A decorated strip goes round the bowed front of a control deck, where the player's fingers wrap when holding the game. The bow has a radius of 90.4 mm at its lower rim and leans in by 1 degree towards the top; its plain band is 12 mm high between that rim and a rounded top edge, and ends at corner rounds 28.7 degrees to each side of the middle. Yearly need: 100,000.

Film can take this curve without forming: at 0.2 mm thick on a 90 mm radius, its surface stretches only 0.1 / 90, about 0.1%. So the strip is self-adhesive PET, cut flat on a steel-rule die and curved only as it is stuck on.

It spans 57 degrees, about 90 mm of arc, and so ends just before the corner rounds, where it would lift under the fingers.

The lean makes the band slightly conical, and a straight strip laid on it drops 0.2 mm at its ends. A height of 11.5 mm allows for that drop and still leaves about 0.15 mm to the top round at the middle and to the rim at the ends.

The model, in CadQuery:

```python
"""Apron label. Wraps the bow. Its middle is at the origin and it curls toward +z."""

from math import radians, tan
import cadquery as cq

DRAFT = 1
DECK_W, DECK_H, DECK_SIDE, DECK_MID = 90, 14.5, 30, 42
BOW_R = ((DECK_W / 2) ** 2 + (DECK_MID - DECK_SIDE) ** 2) / (2 * (DECK_MID - DECK_SIDE))
LABEL_T = 0.2
APRON_H, APRON_Z, APRON_ANGLE = 11.5, -8.4, 57
APRON_R = BOW_R - (DECK_H + APRON_Z) * tan(radians(DRAFT))

# It is cut flat, and takes this curve only as it is stuck on
label = (
    cq.Workplane("YZ")
    .moveTo(0, -LABEL_T / 2)
    .rect(APRON_H, LABEL_T)
    .revolve(APRON_ANGLE, (0, APRON_R), (1, APRON_R))
    .rotate((0, 0, APRON_R), (0, 1, APRON_R), -APRON_ANGLE / 2)
)

result = label
```
